- Watertight hull of a 23 kg pipe crawler that grips by its weight.
- Datum: middle axle's centre; x right, y forward, z up.
- Sides, x ±53: flat covers. Axle bearings 21 × 5 at y 0 and ±138, x 39 to 44. Between them, gears of 37.5 mm on 8 mm pins every 34.5 mm, in 9 mm of width.
- Inside, fitted from below: two motors 36 × 135 at x ±19.5, fronts at y 102; a board 72 × 106 at y -100, with a converter 61 × 58 above it at y -115; two limit switches at x -17, y 14 and 138, 10 mm below the magnet in the lift's crosshead.
- Top, z 30: lift brackets, M4 at x ±46.5, y -150.5 and -175.5; lift drive, M4 at x ±20, y -32 and -42, and at x ±6.5, y 168.5; its motor reaches down to z 27 from y -62.5 to -132.5; two M12 × 1.5 cable sockets at x ±24.5, y -79.
- Underside, z -30: flat lid, 16 M4 at x ±47.
- Rear, y -182: tether clevis 56 wide, M6 at (x, z) = (0, 11), (±18, -19), pulled with 2000 N.
- Front, y 182: two M20 × 1 lamps at x ±14.5, z 11; M8 valve at z -16.
- Sewage, 1 bar outside or 0.5 bar inside. Ground at z -60, with 20 mm steps.
- 150 a year.

Weight is wanted, so the hull is brass: about 0.8 litre of metal gives 7 kg, where aluminium would give little over 2. Nickel plating protects it from sewage. For 150 a year it is milled from solid, which needs no pattern and leaves no pores to leak.

The main room opens downward and is 76 mm wide, just enough for two 36 mm motors side by side. Its 8.5 mm corners let a 16 mm cutter reach the full depth. Gear pockets 9 mm deep are cut from the sides. That leaves 6 mm walls, in which the bearings and idler pins sit.

The deck is 10 mm thick over the motors, so the lift drive's four rear M4 holes, 7.3 mm deep, end blind and need no seal. Nor do its two front ones, 8.3 mm deep, which end in the front wall. Front and rear slope back by 12 mm toward the underside. Pads 56 mm wide stay upright there, for the clevis behind and the valve in front.

The model, in FreeCAD:

```python
"""Body."""

import math
import FreeCAD as App
import Part
from FreeCAD import Vector

MODULE, TEETH = 1.5, 23  # nine equal gears a side
GEAR_STEP = MODULE * TEETH
AXLE_PITCH = 4 * GEAR_STEP
AXLES = (-AXLE_PITCH, 0, AXLE_PITCH)
IDLERS = tuple(k * GEAR_STEP for k in (-3, -2, -1, 1, 2, 3))
BODY_X = 53
BODY_Y = 182
BODY_Z = 30
BODY_EDGE, UNDERCUT_Y, UNDERCUT_Z, PAD_X = 3, 12, 10, 28
ROOM_X, ROOM_Y, ROOM_R, CEILING, CEILING_REAR, CEILING_STEP = 38, 162, 8.5, 20, 16, -45
WALL_X = 44
GEAR_ROOM_R = 19.5
INNER_BEARING_X = 39
TROUGH_X, TROUGH_TAIL, TROUGH_KINK, TROUGH_END, TROUGH_DEPTH, SEAM = 33, 17, -148, -55, 4, 0.3
SIDE_SCREW_Z = 26.5
GUIDE_SCREWS = [(k * GEAR_STEP, SIDE_SCREW_Z) for k in (1, 3)]
SIDE_SCREWS = [(k * GEAR_STEP, z) for k in (-3, -1, 1, 3) for z in (-SIDE_SCREW_Z, SIDE_SCREW_Z) if (k * GEAR_STEP, z) not in GUIDE_SCREWS] + [(y, z) for y in (-166, 166) for z in (-21, 21)]
LID_SCREWS = [(x, 44 * (k - 3.5)) for x in (-47, 47) for k in range(8)]
IDLER_PIN_X = 39.5
BULKHEAD_SCREWS = (122, 136)
SADDLE_Y = -18
SADDLE_SCREWS = (4, 12)
BOARD_Y = -100
BOARD_POSTS = [(x, y) for x in (-31, 31) for y in (-48, 48)]
CONVERTER_Y = -115
CONVERTER_SCREWS = [(x, y) for x in (-25.4, 25.4) for y in (-24.15, 24.15)]  # the half brick's standard pattern
REED_X = -17
REED_Z = 26
VALVE_Z = -16
LOW_LAMP, LOW_LAMP_WIRE = (14.5, 11), (11, 7.5)  # in the body's front, under the head: they light the invert
LAMP_ROOM = 13.4
LAMP_DEPTH = 13.5
LAMP_THREAD = 20
LAMP_RING = 5
WINDOW_T = 2
ENTRY_THREAD = 12
ENTRY_SEAL = 16
ENTRY_ROOM = 21
PIVOT_Y = -163
LINK_LOW = 150
LIFT_MIN = 9
LIFT_MAX = 55
BRACKET_SCREW_X = 46.5
BRACKET_SCREW_Y = 12.5
BLOCK_Y = -26.5
STEADY_Y = 160
STEADY_SCREWS = [(-6.5, 8.5), (6.5, 8.5)]
BLOCK_SCREWS = [(x, y) for x in (-20, 20) for y in (-5.5, -15.5)]
CROSSHEAD_T = 16
MAGNET = 4
MAGNET_DEPTH = 5
LIFT_SOCKET = (-24.5, -79)
RISER_SOCKET = (24.5, -79)
BODY_EARTH = (6, -62)
TAIL_Z = 7
CLEVIS_SCREWS = [(0, 4), (-18, -26), (18, -26)]
FINE = {ENTRY_THREAD: 1.5, LAMP_THREAD: 1}
PITCH = {2: 0.4, 2.5: 0.45, 3: 0.5, 4: 0.7, 5: 0.8, 6: 1, 8: 1.25, **FINE}  # ISO 261 threads
GROOVE = {2: (2.6, 1.55), 1.5: (2.1, 1.15)}  # width and depth for O-ring cord
TIGHT = 0.02  # seats of bearings and pins are N7 or P7
SIDES = (1, -1)
X, Y, Z = Vector(1, 0, 0), Vector(0, 1, 0), Vector(0, 0, 1)


def cos(degrees):
    return math.cos(math.radians(degrees))


def foot_y(angle):
    """Where the crosshead stands at that angle of the links."""
    return PIVOT_Y + 2 * LINK_LOW * cos(angle)


REEDS = [foot_y(angle) + CROSSHEAD_T / 2 - MAGNET_DEPTH + MAGNET / 2 for angle in (LIFT_MIN, LIFT_MAX)]  # 3.3 mT at the ends of the lift's travel: a switch of 1 to 2 mT closes 5 to 7 mm before


def outline(*corners):
    """A polygon; a third number rounds that corner."""
    points = [Vector(c[0], c[1], 0) for c in corners]
    bends = []
    for k, corner in enumerate(corners):
        point = points[k]
        if len(corner) > 2:
            r = corner[2]
            back = (points[k - 1] - point).normalize()
            ahead = (points[(k + 1) % len(points)] - point).normalize()
            half = back.getAngle(ahead) / 2
            inward = (back + ahead).normalize()
            reach = r / math.tan(half)
            bends.append((point + back * reach, point + inward * (r / math.sin(half) - r), point + ahead * reach))
        else:
            bends.append((point,))
    edges = []
    for bend, following in zip(bends, bends[1:] + bends[:1]):
        if len(bend) > 1:
            edges.append(Part.Arc(*bend).toShape())
        edges.append(Part.LineSegment(bend[-1], following[0]).toShape())
    return Part.Face(Part.Wire(edges))


def both(*corners):
    """The right half of a symmetric polygon, and its mirror image."""
    return outline(*corners, *[(-c[0], *c[1:]) for c in corners[::-1]])


def oblong(u0, u1, v0, v1, r):
    return outline((u0, v0, r), (u1, v0, r), (u1, v1, r), (u0, v1, r))


def hull(u0, u1, r):
    """The taut outline round two equal circles, at u0 and u1."""
    return Part.Face(Part.Wire([
        Part.Arc(Vector(u1, -r, 0), Vector(u1 + r, 0, 0), Vector(u1, r, 0)).toShape(),
        Part.LineSegment(Vector(u1, r, 0), Vector(u0, r, 0)).toShape(),
        Part.Arc(Vector(u0, r, 0), Vector(u0 - r, 0, 0), Vector(u0, -r, 0)).toShape(),
        Part.LineSegment(Vector(u0, -r, 0), Vector(u1, -r, 0)).toShape(),
    ]))


def prism(sketch, axis, start, end):
    """Extrudes a sketch along an axis. Its coordinates are (y, z), (x, z) or (x, y)."""
    along = {"x": X, "y": Y, "z": Z}[axis]
    turn = {"x": App.Rotation(Vector(1, 1, 1), 120), "y": App.Rotation(X, 90), "z": App.Rotation()}[axis]
    return sketch.transformed(App.Placement(along * start, turn).toMatrix()).extrude(along * (end - start))


def bores(spots, out, *steps, lead=0):
    """Stepped holes (diameter, depth) into a face that looks along out, with a lead-in."""
    origin, inward = Vector(0, 0, 0), out * -1
    parts = [Part.makeCylinder(d / 2, depth, origin, inward) for d, depth in steps]
    if lead:
        parts.append(Part.makeCone(steps[0][0] / 2 + lead, steps[0][0] / 2, lead, origin, inward))
    tool = parts[0]
    for part in parts[1:]:
        tool = tool.fuse(part).removeSplitter()
    return [tool.translated(Vector(*spot)) for spot in spots]


def tapped(spots, out, size, grip):
    """Blind threads for screws that enter by grip, with room for the tap's lead."""
    spare = math.ceil(15 * PITCH[size]) / 10
    return bores(spots, out, (size, grip + spare), (round(size - PITCH[size], 1), grip + 2 * spare + 0.1))


def seam(z, start, end):
    """Scribes a centre line into the deck, which is one piece"""
    return prism(outline((0, z - SEAM), (SEAM, z), (-SEAM, z)), "y", start, end)


LAMP_CORE, LAMP_LEDGE = LAMP_THREAD - PITCH[LAMP_THREAD], LAMP_RING + WINDOW_T + 0.05


def lamp_seat(x, face, z):
    """The lamp's room, a ledge with the O-ring's groove, and the ring's thread, in a face that looks forward."""
    seat = bores([(x, face, z)], Y, (LAMP_THREAD, LAMP_RING + 0.5), (LAMP_CORE, LAMP_LEDGE), (LAMP_ROOM, LAMP_DEPTH))
    width, depth = GROOVE[1.5]
    ledge = Vector(x, face - LAMP_LEDGE, z)
    groove = Part.makeCylinder(LAMP_CORE / 2, depth, ledge, Y * -1)
    groove = groove.cut(Part.makeCylinder(LAMP_CORE / 2 - width, depth, ledge, Y * -1))
    return seat + [groove]


def body_outline(undercut):
    low = [(BODY_Y - UNDERCUT_Y, -BODY_Z), (BODY_Y, UNDERCUT_Z)] if undercut else [(BODY_Y, -BODY_Z)]
    return both(*low, (BODY_Y, BODY_Z - BODY_EDGE), (BODY_Y - BODY_EDGE, BODY_Z))


body = prism(body_outline(True), "x", -BODY_X, BODY_X)
body = body.fuse(prism(body_outline(False), "x", -PAD_X, PAD_X)).removeSplitter()  # pads for the clevis and the fill valve
body = body.cut(prism(both((TROUGH_TAIL - 1, -BODY_Y - 2), (TROUGH_X, TROUGH_KINK, 9), (TROUGH_X, TROUGH_END, 9)), "z", BODY_Z, BODY_Z - TROUGH_DEPTH))
body = body.cut(seam(BODY_Z - TROUGH_DEPTH, -BODY_Y, TROUGH_KINK))
body = body.cut(prism(oblong(-ROOM_X, ROOM_X, -ROOM_Y, ROOM_Y, ROOM_R), "z", -BODY_Z, CEILING_REAR))
body = body.cut(prism(oblong(-ROOM_X, ROOM_X, CEILING_STEP, ROOM_Y, ROOM_R), "z", CEILING_REAR, CEILING))
body = body.removeSplitter()
body = body.cut(bores([(REED_X, y, CEILING) for y in REEDS], Z * -1, (20, REED_Z - CEILING)))  # the limit switches lie 10 from their magnet
for s in SIDES:
    body = body.cut(prism(hull(AXLES[0], AXLES[-1], GEAR_ROOM_R), "x", s * BODY_X, s * WALL_X))
    body = body.cut(bores([(s * WALL_X, y, 0) for y in AXLES], X * s, (21 - TIGHT, WALL_X - INNER_BEARING_X), (18, WALL_X - ROOM_X), lead=0.3))
    body = body.cut(bores([(s * WALL_X, y, 0) for y in IDLERS], X * s, (8 - TIGHT, WALL_X - IDLER_PIN_X), (5, WALL_X - ROOM_X), lead=0.3))
    body = body.cut(lamp_seat(s * LOW_LAMP[0], BODY_Y, LOW_LAMP[1]))
    body = body.cut(bores([(s * LOW_LAMP_WIRE[0], BODY_Y, LOW_LAMP_WIRE[1])], Y, (3, BODY_Y - ROOM_Y)))
    body = body.cut(tapped([(s * BODY_X, y, z) for y, z in SIDE_SCREWS + GUIDE_SCREWS], X * s, 4, 7))
    body = body.cut(tapped([(s * BRACKET_SCREW_X, PIVOT_Y + k * BRACKET_SCREW_Y, BODY_Z) for k in SIDES], Z, 4, 7))
body = body.cut(tapped([(x, y, -BODY_Z) for x, y in LID_SCREWS], Z * -1, 4, 6))
body = body.cut(tapped([(x, BLOCK_Y + y, BODY_Z) for x, y in BLOCK_SCREWS], Z, 4, 5))
body = body.cut(tapped([(x, STEADY_Y + y, BODY_Z) for x, y in STEADY_SCREWS], Z, 4, 6))
body = body.cut(tapped([(0, y, CEILING) for y in BULKHEAD_SCREWS], Z * -1, 4, 5))
body = body.cut(tapped([(x, BOARD_Y + y, CEILING_REAR) for x, y in BOARD_POSTS], Z * -1, 3, 6))
body = body.cut(tapped([(x, CONVERTER_Y + y, CEILING_REAR) for x, y in CONVERTER_SCREWS] + [(*BODY_EARTH, CEILING_REAR)], Z * -1, 3, 5))
body = body.cut(tapped([(0, SADDLE_Y + y, CEILING) for y in SADDLE_SCREWS], Z * -1, 3, 5))
body = body.cut(tapped([(x, -BODY_Y, TAIL_Z + z) for x, z in CLEVIS_SCREWS], Y * -1, 6, 11))
body = body.cut(bores([(*spot, BODY_Z) for spot in (LIFT_SOCKET, RISER_SOCKET)], Z, (ENTRY_ROOM, TROUGH_DEPTH), (ENTRY_SEAL, TROUGH_DEPTH + GROOVE[1.5][1]), (ENTRY_THREAD, BODY_Z - CEILING_REAR)))
body = body.cut(bores([(0, BODY_Y, VALVE_Z)], Y, (8, 10), (6.8, BODY_Y - ROOM_Y)))

result = body.removeSplitter()
Part.show(result)
```
